Four arms of a spraying quadcopter are clamped between a floor and this member, which takes up to 1.6 kN of inward push from each arm through two 5 mm dowels. Measured from the centre, x to the side and y to the tail, the dowels stand on the 45-degree diagonals 82 and 138 mm out; the arm clamps offer M3 threads 13 mm either side of them, and clamp screws for a 2.5 mm hexagon key 22 mm either side, which must be tightened from above. Below lie a fuse, 22 x 56 mm with 3 mm corner radii at (-71, 0), that is changed from above, the arms' power plugs, 54 mm out on the diagonals, and two electronic modules at (0, ±132), up to 54 mm wide; above, an avionics deck is screwed down at (±18, ±66), with four 5.7 mm screw heads under it at (±31, ±48), 1.7 mm high. The cover leaves 127 mm to the sides, 165 to the ends and 149 along the diagonals; 200 a year are needed.

Push in the plane and a need for access from above call for a flat sheet with windows. It is 3 mm phenolic laminate, routed and drilled, 250 x 320 mm and 146 mm out along the diagonals.

A 96 x 116 mm hatch opens over the power plugs, with 30 mm corner radii that leave material towards the arms. It also clears the screw heads under the deck, by 3.3 mm. A 32 x 62 mm window clears the fuse all round. Its twin on the other side makes the plate symmetrical, so it cannot be fitted the wrong way round. Two 60 x 40 mm windows open over the modules.

Plain 3.4 mm holes serve the plate's own screws. The same size over the clamp screws passes the key, which is 2.9 mm across its corners. The deck's four points are 4.2 mm holes for pressed-in M3 nuts, since threads in laminate would wear.

CAD program (CadQuery, mm):

```python
"""Upper plate."""

import math
import cadquery as cq

ARM_ANGLES = (-45, -135, 135, 45)  # degrees from x towards y
CLEAR = {3: 3.4, 4: 4.5, 5: 5.5}
PLATE_T = 3
PLATE_X, PLATE_Y, PLATE_R = 125, 160, 146  # to the side, to the nose, along an arm
SEAT_RS = (82, 138)
SEAT_SCREW_Y = 22
DOWEL_HOLE = 5.1
CAP_SCREW_Y = 13
HATCH, PRESS_NUT_HOLE = (96, 116), 4.2
DECK_SCREWS = [(x, y) for x in (-18, 18) for y in (-66, 66)]
FUSE_X = -71
MODULE_Y = 132


def on_arms(r, y=0):
    """The place (r, y) of each arm, in plan."""
    turns = [(math.cos(math.radians(a)), math.sin(math.radians(a))) for a in ARM_ANGLES]
    return [(r * c - y * s, r * s + y * c) for c, s in turns]


SEAT_SCREWS = [p for r in SEAT_RS for y in (-SEAT_SCREW_Y, SEAT_SCREW_Y) for p in on_arms(r, y)]
CAP_SCREWS = [p for r in SEAT_RS for y in (-CAP_SCREW_Y, CAP_SCREW_Y) for p in on_arms(r, y)]
DOWELS = [p for r in SEAT_RS for p in on_arms(r)]  # two for each arm, which take its push


def plate_outline():
    corner = PLATE_R * math.sqrt(2)
    quarter = [(PLATE_X, corner - PLATE_X), (corner - PLATE_Y, PLATE_Y)]
    half = quarter + [(-x, y) for x, y in quarter[::-1]]
    return half + [(-x, -y) for x, y in half]


hatch = cq.Workplane("XY").rect(*HATCH).extrude(PLATE_T).edges("|Z").fillet(30)
end_windows = (
    cq.Workplane("XY")
    .rarray(1, 2 * (MODULE_Y - 4), 1, 2)
    .rect(60, 40)
    .extrude(PLATE_T)
    .edges("|Z")
    .fillet(12)
)
side_windows = (  # the fuse is changed through one
    cq.Workplane("XY")
    .rarray(2 * (3 - FUSE_X), 1, 2, 1)
    .rect(32, 62)
    .extrude(PLATE_T)
    .edges("|Z")
    .fillet(10)
)

plate = (
    cq.Workplane("XY")
    .polyline(plate_outline())
    .close()
    .extrude(PLATE_T)
    .edges("|Z")
    .fillet(10)
    .cut(hatch)
    .cut(end_windows)
    .cut(side_windows)
)
plate = (
    plate.faces(">Z")
    .workplane(origin=(0, 0, 0))
    .pushPoints(CAP_SCREWS + SEAT_SCREWS)  # a key reaches each clamp through the plate
    .hole(CLEAR[3])
    .pushPoints(DOWELS)
    .hole(DOWEL_HOLE)
    .pushPoints(DECK_SCREWS)
    .hole(PRESS_NUT_HOLE)
)

result = plate
```
